A robot's batteries slide out through its side, and this door covers them. The opening runs from 54 to 178 mm above the floor and 291 mm either way from the middle, where fixed covers end 0.3 mm short of that line. The door is flush with those covers, whose outer face is the datum. Two bought slam latches hold it. Each has a body of 20 × 36 mm and a face of 25 × 42, snaps into the sheet with barbs made for 1.5 mm, and sits 120 mm from the middle, 85 up. Behind each latch is a steel keeper, 44 wide, its face 1.5 mm behind the datum. The door must lift right off by hand. 120 a year, indoors.

The latches and keepers already fix the thickness at 1.5 mm, and the door carries nothing but itself, about 0.8 kg. So it is a flat sheet of DC01, laser-cut and powder-coated. Folded rims would stiffen it, but they'd cost bends for a stiffness that it doesn't need.

It is 581.4 × 124 mm, which leaves 0.6 mm to the fixed cover at each end. The two latch windows are 20.2 × 36.2, so a latch has 0.1 mm all round and its face hides the cut. Powder lays about 0.08 mm on each face, which would leave 0.02 of that gap and a sheet of 1.66 for barbs made for 1.5. So the cut of each window and a field of 26 × 43 round it, front and back, are masked before coating. That is 0.5 more than the latch's face on every side, so the face lies on bare steel and the barbs have their 1.5; the bare line that shows round it is touched in with a brush once the latch is in. The sheet lies on the keepers and hangs by the latches, with no hinge to line up.

The outer edges are broken by 0.3 on both sides for the hands that lift it. The windows keep square edges, since the latches' barbs catch behind them. The ends reach 171 mm past the latches and can be flexed by hand.

The model, in CadQuery:

```python
"""Side door, drawn lying on its back: X runs from the middle, Y up from the floor, and Z out from the datum face."""

import cadquery as cq

EDGE_BREAK = 0.3  # brushed onto the cut edges of covers and plates that a hand meets

SHEET = 1.5
SEAM_Y = 291
SEAM = 0.6
SKIRT_LOW = 54
SKIRT_TOP = 178
LATCH_Y = 120
LATCH_Z = 85
LATCH_BODY = (20, 36)

door = (
    cq.Workplane("XY")
    .center(0, (SKIRT_LOW + SKIRT_TOP) / 2)
    .rect(2 * SEAM_Y - SEAM, SKIRT_TOP - SKIRT_LOW)
    .extrude(-SHEET)
    .faces("|Z")
    .edges()
    .chamfer(EDGE_BREAK)
    .faces(">Z")
    .workplane(origin=(0, 0, 0))
    .pushPoints([(-LATCH_Y, LATCH_Z), (LATCH_Y, LATCH_Z)])
    .rect(LATCH_BODY[0] + 0.2, LATCH_BODY[1] + 0.2)
    .cutThruAll()
)

result = door
```
